In a car gearbox, reverse is engaged by sliding a spur idler into this wheel, at rest; 200,000 wheels are needed a year. Measure from the wheel's front face, which sits against a shoulder on its shaft. The shaft is 35 mm in diameter for the first 3 mm, necked to 30.2 mm as far as 14 mm, and beyond that has 33 splines of module 1. The idler has 22 teeth, module 3, 16 mm wide, on an axis 84.3 mm away. It waits with its near end at 14 mm and slides forward to 1 mm past the front face. The wheel must turn at 22/34 of its speed. At 31 mm a 35 × 40 mm needle race and the flat end of a running gear, 45 mm in the bore and 120.5 mm across its teeth, bear on the wheel, and 25 kN clamps the stack. Reverse puts 646 Nm on the shaft, for moments only.

The speed ratio sets 34 teeth of module 3. They are 13 mm wide, which leaves 18 mm of bare hub where the 16 mm idler can wait out of mesh. The hub is 52 mm in diameter, which gives the running gear a ring about 3 mm wide to bear on, and 31 mm long, which keeps the waiting idler 1 mm clear of that gear's teeth. It also passes the clamp load to the race.

Only the rear ends of the teeth are pointed, to a 120° roof, because the idler always arrives from there. It can then find a gap without lining up first.

The spline grips over 17 mm. With all teeth sharing, 646 Nm at 16.6 mm radius presses them at 38.9 kN/(33 × 1.8 × 17 mm²) = 39 MPa. A short plain bore of 35.12 mm fits over the shaft's land.

The wheel is forged from 16MnCr5, turned, broached, hobbed, milled to points at the rear ends of its teeth, carburised and ground.

The part in FreeCAD (millimetres):

```python
"""Reverse wheel. Its front face lies at z = 2, and the hub runs down from there to z = -29."""

from math import acos, cos, degrees, pi, radians, sin, tan
import FreeCAD as App
import Part
from FreeCAD import Vector


def polar(r, angle):
    return Vector(r * cos(radians(angle)), r * sin(radians(angle)), 0)


# Reverse wheel teeth
MODULE = 3
TEETH = 34
BACKLASH = 0.12
PITCH_R = MODULE * TEETH / 2
TIP_R = PITCH_R + MODULE
ROOT_R = TIP_R - 2.25 * MODULE

# Shaft spline
SPLINE_MODULE = 1
SPLINE_TEETH = 33
SPLINE_PITCH_R = SPLINE_MODULE * SPLINE_TEETH / 2

GEAR_HUB_R = 26
POINT_ANGLE = 120
FINAL_X = 2
REVERSE_FACE = 13
REVERSE_HUB = 31
LAND_R = 35 / 2
LAND = 3


def polygon_face(points):
    return Part.Face(Part.makePolygon(points + points[:1]))


def half_tooth(r):
    """Half the angle that an involute tooth fills at radius r."""
    pressure = radians(20)
    here = acos(min(1, PITCH_R * cos(pressure) / r))
    return degrees(pi / 2 / TEETH - BACKLASH / 2 / PITCH_R + tan(pressure) - pressure - tan(here) + here)


def toothed(z0, z1):
    """Involute teeth from z0 to z1, with a gap at -X."""
    low, pitch = ROOT_R + 0.25 * MODULE, 360 / TEETH
    middle = 0.55 * low + 0.45 * TIP_R
    h_low, h_middle, h_top = half_tooth(low), half_tooth(middle), half_tooth(TIP_R)
    first = 180 + pitch / 2
    edges = []
    for k in range(TEETH):
        a = first + k * pitch
        points = [
            polar(low, a - h_low),
            polar(middle, a - h_middle), polar(TIP_R, a - h_top),
            polar(TIP_R, a), polar(TIP_R, a + h_top),
            polar(middle, a + h_middle), polar(low, a + h_low),
            polar(ROOT_R, a + pitch / 2), polar(low, a + pitch - h_low),
        ]
        for i in range(0, 8, 2):
            edges.append(Part.Arc(*points[i:i + 3]).toShape())
    outline = Part.Face(Part.Wire(edges))
    return outline.extrude(Vector(0, 0, z1 - z0)).translated(Vector(0, 0, z0))


def socket_outline():
    """Straight flanks that touch the involute at the pitch circle."""
    inner = SPLINE_PITCH_R - 0.8 * SPLINE_MODULE
    outer = SPLINE_PITCH_R + SPLINE_MODULE + 0.04
    play = 0.02

    def half(r):
        return degrees((pi * SPLINE_MODULE / 4 + play - (r - SPLINE_PITCH_R) * tan(radians(20))) / SPLINE_PITCH_R)

    angles = [180 + 360 * (k + 0.5) / SPLINE_TEETH for k in range(SPLINE_TEETH)]
    return [
        polar(r, a + side * half(r))
        for a in angles
        for r, side in ((inner, -1), (outer, -1), (outer, 1), (inner, 1))
    ]


def roof_cuts(z):
    """V-cuts along the gaps, which meet in a ridge on each tooth and point its lower end at z."""
    depth = round(pi * TIP_R / TEETH / tan(radians(POINT_ANGLE / 2)) + 0.05, 1)
    start, end = TIP_R + 2.5 * MODULE, ROOT_R + 0.9 * MODULE
    foot, r = -0.2 * depth, 1.2 * depth * tan(radians(POINT_ANGLE / 2))
    groove = polygon_face([
        Vector(end, 0, z + depth),
        Vector(end, r, z + foot),
        Vector(end, -r, z + foot),
    ]).extrude(Vector(start - end, 0, 0))
    # half a cone, on the side towards the axis
    groove_end = Part.makeCone(r, 0, depth - foot, Vector(0, 0, 0), Vector(0, 0, 1), 180)
    groove_end = groove_end.rotated(Vector(0, 0, 0), Vector(0, 0, 1), 90).translated(Vector(end, 0, z + foot))
    cut = groove.fuse(groove_end).removeSplitter()
    return [cut.rotated(Vector(0, 0, 0), Vector(0, 0, 1), 180 + 360 * k / TEETH) for k in range(TEETH)]


hub = Part.makeCylinder(GEAR_HUB_R, REVERSE_HUB, Vector(0, 0, FINAL_X - REVERSE_HUB))
socket = polygon_face(socket_outline()).extrude(Vector(0, 0, 120)).translated(Vector(0, 0, -60))

# the plain bore that fits over the shaft's land, with a chamfered mouth
reverse_bore = polygon_face([
    Vector(0, 0, FINAL_X),
    Vector(LAND_R + 0.4, 0, FINAL_X),
    Vector(LAND_R + 0.06, 0, FINAL_X - 0.3),
    Vector(LAND_R + 0.06, 0, FINAL_X - LAND - 1),
    Vector(0, 0, FINAL_X - LAND - 1),
]).revolve(Vector(0, 0, 0), Vector(0, 0, 1), 360)

wheel = toothed(FINAL_X - REVERSE_FACE, FINAL_X).fuse(hub).removeSplitter()
wheel = wheel.cut(socket).cut(reverse_bore)
wheel = wheel.cut(roof_cuts(FINAL_X - REVERSE_FACE)).removeSplitter()

result = wheel
Part.show(result)
```
